- Closes each end of an empty housing that stands on an electronics cabinet.
- The housing's skin is aluminium sheet, 2.28 mm thick, in two halves. Together they form a flat oval, 390 × 154 mm outside, with fully rounded sides.
- The two halves are not joined to each other. The ends must hold them in shape and in line.
- The sheet's cut edges must not be open to touch.
- The housing needs a small air gap at each end, out of sight from above.
- No load beyond handling; the housing weighs about 5 kg.
- White, wiped with disinfectant. 40 a year.

The end is both lid and former. A 3 mm flange has the skin's full outline and covers the cut edges of the sheet all round. Behind it a plug, 6 mm deep, fits inside the skin with 0.1 mm all round. The two halves are glued to the plug, and that gives them their shape and keeps them in line, so the skin needs no frame or screws.

Forty a year is too few for a mould, so I rout it from ABS plate: the whole outline first, then the step. White ABS needs no paint, stands wiping and takes glue well.

For the air, a closed slot 110 mm wide and 3 mm high, with 1.5 mm end radii, runs through flange and plug from 5 to 8 mm above the bottom edge. The lower sheet reaches only 2.28 mm above that edge, so the slot's full height is open into the housing. It lies in the upright face, out of sight from above, and opens outwards only, which will do for a housing that is wiped and stands empty.

A slit cut into the bottom edge would be simpler, but it would bare 110 mm of the lower sheet's cut edge, only 3 mm behind the face, where a finger or a cloth meets it. The 5 mm of flange below the slot keeps that edge covered.

The model, in FreeCAD:

```python
"""Box end."""

import FreeCAD as App
import Part
from FreeCAD import Vector

GAUGE_13 = 2.28
BOX_WIDTH = 390
BOX_HEIGHT = 154
BOX_END = 9
BOX_SLOT = (110, 3, 5)  # air slot: width, height, and distance from the bottom edge, which keeps the sheet's edge covered


def slot_face(width, height, y=0):
    r = height / 2
    x = width / 2 - r
    edges = [
        Part.LineSegment(Vector(-x, y - r, 0), Vector(x, y - r, 0)).toShape(),
        Part.Arc(Vector(x, y - r, 0), Vector(x + r, y, 0), Vector(x, y + r, 0)).toShape(),
        Part.LineSegment(Vector(x, y + r, 0), Vector(-x, y + r, 0)).toShape(),
        Part.Arc(Vector(-x, y + r, 0), Vector(-x - r, y, 0), Vector(-x, y - r, 0)).toShape(),
    ]
    return Part.Face(Part.Wire(edges))


def box_outline(inset):
    w, h = BOX_WIDTH / 2 - inset, BOX_HEIGHT / 2 - inset
    return slot_face(2 * w, 2 * h)


end = box_outline(0).extrude(Vector(0, 0, 3))
end = end.fuse(box_outline(GAUGE_13 + 0.1).extrude(Vector(0, 0, BOX_END))).removeSplitter()
air_slot = slot_face(BOX_SLOT[0], BOX_SLOT[1], BOX_SLOT[2] + BOX_SLOT[1] / 2 - BOX_HEIGHT / 2)
end = end.cut(air_slot.extrude(Vector(0, 0, BOX_END)))

result = end
Part.show(result)
```
